The shoulder motor of a small robot arm sticks out of its housing and needs an enclosure. 400 a year, one per arm.

Datum: the motor's axis and the housing's end face.
- The face's outline is a circle of R62 on the axis and one of R12, 50 mm behind and 68 mm below it, joined by tangents.
- Four M4 threads, 9 mm deep, lie 55.5 mm from the axis: ahead, above, behind and below.
- A gasket takes 0.5 mm.
- The motor, 60 mm square, ends 58 mm beyond the face. Its plugs reach 38 mm behind the axis, and two leads up to 5.5 mm thick run to them from the low rear corner.
- No working load, but knocks from parts and people. Dust and oil mist must stay out.
- It comes off to change the motor.

A deep shell with no working load, 400 times a year, suits a sand casting in A356; only the rim, screw holes and screw seats are machined.

The rim follows the housing's outline, corner included, so the leads have room. The cup is 69.5 mm deep. With a 4 mm crown, that leaves 8 mm behind the motor. From a 2 mm straight land the round side narrows from R62 to R54, about 7°, which draws easily from the sand, and the corner fades out toward the crown. An 8 mm radius round the crown takes knocks.

The screws sit in open recesses, on seats 8 mm above the rim, so their heads do not stand out and the key has a straight way in. An M4 × 16 then reaches 16 − 8 − 0.5 = 7.5 mm into the thread. The seats are spot-faced to Ø8 for the 7 mm heads.

The model, in CadQuery:

```python
"""Shoulder cup. The motor's axis is y, with x ahead and z up; the housing's end face lies at y = -112, and the cup stands out from it toward -y."""

import math
import cadquery as cq

STOCK = 2  # machining stock on castings
COVER_WALL = 4
GASKET_T = 0.5
CLEAR = 4.5  # for M4


def polar(r, angle, centre=(0, 0)):
    return centre[0] + r * math.cos(math.radians(angle)), centre[1] + r * math.sin(math.radians(angle))


def ring(pcd, count):
    return [polar(pcd / 2, 360 * k / count) for k in range(count)]


def inset(corners, by):
    """An outline is a pair of circles (u, v, r), joined by tangents."""
    return [(u, v, r - by) for u, v, r in corners]


def eased(rim, r, share=0.08):
    """The crown of a cup: round, with only a trace of the corner that its rim has."""
    (_, _, big), (u, v, small) = rim
    return [(0, 0, r), (u * share, v * share, r - (big - small) * share)]


BARREL_R = 62
BARREL_NEAR = -112
SHOULDER_RIM = [(0, 0, BARREL_R), (-50, -68, 12)]
SHOULDER_CROWN, SHOULDER_END = eased(SHOULDER_RIM, 54), -182
SHOULDER_SCREWS = ring(111, 4)
CUP_SEAT = 8  # screw seats above a cup's rim
RIM = BARREL_NEAR - GASKET_T
LAND = RIM - 2
EDGE = 8
NOTCH = 5.5
FLARE = 3
SPREAD = 2


def outline(sketch, corners):
    """Draws an outline on a workplane."""
    (u0, v0, r0), (u1, v1, r1) = corners
    heading = math.degrees(math.atan2(v1 - v0, u1 - u0))
    lean = math.degrees(math.acos((r0 - r1) / math.hypot(u1 - u0, v1 - v0)))
    return (
        sketch.moveTo(*polar(r0, heading + lean, (u0, v0)))
        .threePointArc(polar(r0, heading + 180, (u0, v0)), polar(r0, heading - lean, (u0, v0)))
        .lineTo(*polar(r1, heading - lean, (u1, v1)))
        .threePointArc(polar(r1, heading, (u1, v1)), polar(r1, heading + lean, (u1, v1)))
        .close()
    )


def taper(first, last, start, end):
    """Lofts from one outline to another, toward -y."""
    sketch = outline(cq.Workplane("XZ", origin=(0, start, 0)), first)
    return outline(sketch.workplane(offset=start - end), last).loft(ruled=True)


def scallops(grow, start, end, draft):
    """The recesses of the screws, open to the cover's edge; they narrow toward +y."""
    sketch = cq.Workplane("ZX", origin=(0, start, 0))
    for u, v in SHOULDER_SCREWS:
        reach = 1 + 16 / math.hypot(u, v)
        sketch = outline(sketch, [(u, v, NOTCH + grow), (u * reach, v * reach, NOTCH + grow + FLARE)])
    return sketch.extrude(end - start, taper=draft)


skin = taper(SHOULDER_RIM, SHOULDER_CROWN, LAND, SHOULDER_END).faces("<Y").edges().fillet(EDGE)
skin = skin.union(outline(cq.Workplane("XZ", origin=(0, RIM, 0)), SHOULDER_RIM).extrude(RIM - LAND))
seat_draft = math.degrees(math.atan(SPREAD / (RIM - CUP_SEAT - SHOULDER_END)))
skin = skin.cut(scallops(SPREAD, SHOULDER_END - 1, RIM - CUP_SEAT - 1, seat_draft))

room = (
    taper(
        inset(SHOULDER_RIM, COVER_WALL + 0.8),
        inset(SHOULDER_CROWN, COVER_WALL - 0.5),
        RIM + STOCK,
        SHOULDER_END + COVER_WALL,
    )
    .faces("<Y")
    .edges()
    .fillet(EDGE - COVER_WALL + 1)
)
room = room.cut(scallops(COVER_WALL + SPREAD - 0.5, SHOULDER_END, RIM + STOCK + 1, SPREAD / 2))

# screws and screw seats
cup = (
    skin.cut(room)
    .copyWorkplane(cq.Workplane("XZ", origin=(0, RIM - CUP_SEAT - 1, 0)))
    .pushPoints(SHOULDER_SCREWS)
    .cboreHole(CLEAR, 8, 1, depth=CUP_SEAT + 2)
)

result = cup
```
